- Mount for two fans in the air duct of an incubator. It must part the air they draw from the air they blow.
- Measure x from the duct's middle, y from the cabinet's front face, z from the ground.
- The stainless duct's inner faces are at x = ±135 mm and y = 643.8, and the plate may be welded in. The duct's walls end at z = 1002, and the chamber's roof is at z = 1015.
- A baffle closes the duct in front, rear face at y = 576.2, with the outlet grille centred at z = 889 and a screw hole at x = 0, z = 704.
- Fans: 120 × 120 × 25 mm, bore 115.6, holes on a 105 mm square, at x = ±63, z = 889. They blow forward, and air reaches them from below, along the duct's back.
- A thermal cut-out, 16 mm high with two screws 24 mm apart, must sit close above a heater, an upright U whose legs cross the duct at y = 610, z = 620 and 660, with fins 24 mm across. The fans' leads come from behind.
- Moist air, 4 to 80 °C, hotter if the heater fails.
- 600 a year.

If blown air could sink back to the heater, the fans would stir the duct and not the chamber. So the plate stands upright behind the fans, then steps forward below them to the baffle and shuts off the way down.

The upright part divides the depth. Behind it 36.6 mm are left for rising air. In front there are 29.8 mm, which hold the 25 mm fans with 4.8 mm to spare. It ends 1 mm under the roof. The duct's walls end 13 mm under it, so with a flat plate blown air would slip over them on each side, through a gap 13 mm high and 29.8 mm deep, and round the plate's end back to the fans. So at each end a tab 11 mm high and 29 mm deep turns forward, flush with the wall's inner face and 1 mm above its top. Only slits of about 1 mm are left round it.

The two openings are 116 mm, just over the fans' bore, with a 10 mm web between them. A 20 mm hole takes the leads' grommet.

The step, at z = 718, also carries the cut-out on its underside, close above the heater but 18 mm in front of its middle. How soon it trips there is to be tested. From the step a 26 mm flange turns down against the baffle and takes its middle screw.

Laser-cut 1.21 mm stainless 304 with four bends gives all this in one piece, welds to the duct and resists the damp.

The model, in build123d:

```python
"""Fan plate."""

from build123d import *

def facing(way, *points):
    """Places whose z axis points along way."""
    return [Location(Plane(point, z_dir=way)) for point in points]


FRONT = (0, -1, 0)
BOTH = (-1, 1)
LINER_T = 1.21
PILOT = 3.2
SMALL_PILOT = 2.3  # for tapping screws 2.9
ROOF = 1015
BAFFLE_Y = 575
GRILLES = [(889, 17, 13), (486, 14, 20)]  # height, columns, rows
DUCT = 135
DUCT_Y = BAFFLE_Y + LINER_T
FAN_Y, FAN_STEP, FAN_P = 606, 718, 105
TAB = (11, 29)  # height and depth: one at each end shuts the gap over the duct's wall
FANS = facing(FRONT, *[(x * 63, FAN_Y, GRILLES[0][0]) for x in BOTH])
CUT_OUT = Location((-50, 592, FAN_STEP - LINER_T), (180, 0, 90))
BAFFLE_SCREWS = facing(FRONT, *[(x * 145, BAFFLE_Y, z) for x in BOTH for z in (395, 545, 796, 927)], (0, BAFFLE_Y, 704))
FAN_SCREWS = [fan * Pos(s * FAN_P / 2, s * FAN_P / 2, 25) for fan in FANS for s in BOTH]
CUT_OUT_SCREWS = [CUT_OUT * Pos(0, s * 12, 1) for s in BOTH]
FAN_GROMMET = facing(FRONT, (0, FAN_Y, 790))[0]
GROMMET_D = 20


def folded(axis, start, end, points, t, r=None):
    """Bent sheet from start to end along the axis. The points give one face; the metal lies to their left, and r is the inside radius."""
    points = [Vector(p) for p in points]
    left = [Vector(a.Y - b.Y, b.X - a.X).normalized() for a, b in zip(points, points[1:])]
    other = [p + (m + n) * t / (1 + m.dot(n)) for p, m, n in zip(points, left[:1] + left, left + left[-1:])]
    with BuildPart() as strip:
        with BuildSketch({"X": Plane.YZ.offset(start), "Y": Plane.XZ.offset(-end), "Z": Plane.XY.offset(start)}[axis]) as section:
            Polygon(*points, *other[::-1], align=None)
            for k, radius in enumerate(r if isinstance(r, list) else [r or t] * (len(points) - 2), 1):
                outer, inner = (points[k], other[k]) if left[k - 1].cross(left[k]).Z > 0 else (other[k], points[k])
                fillet(section.vertices().sort_by_distance(outer)[0], radius + t)
                fillet(section.vertices().sort_by_distance(inner)[0], radius)
        extrude(amount=end - start)
    return strip.part


def holes(places, d, reach=10):
    """In the piece that is being built: a round hole at each place."""
    with Locations(*places):
        Cylinder(d / 2, 2 * reach, mode=Mode.SUBTRACT)


with BuildPart() as plate:
    add(folded("X", -DUCT, DUCT, [(FAN_Y, ROOF - 1), (FAN_Y, FAN_STEP), (DUCT_Y, FAN_STEP), (DUCT_Y, FAN_STEP - 26)], LINER_T))
    with Locations(*[(s * DUCT, FAN_Y, ROOF - 1) for s in BOTH]):
        Box(6, 4, 2 * (TAB[0] + 1.5), mode=Mode.SUBTRACT)  # room for the tabs' bends, and relief under them
    add(folded("Z", ROOF - 1 - TAB[0], ROOF - 1, [(DUCT, FAN_Y - TAB[1]), (DUCT, FAN_Y + LINER_T), (-DUCT, FAN_Y + LINER_T), (-DUCT, FAN_Y - TAB[1])], LINER_T))
    holes(FANS, 116)
    holes(FAN_SCREWS, PILOT, 27)
    holes(BAFFLE_SCREWS[-1:], PILOT)
    holes([FAN_GROMMET], GROMMET_D)
    holes(CUT_OUT_SCREWS, SMALL_PILOT, 4)

result = plate.part
```
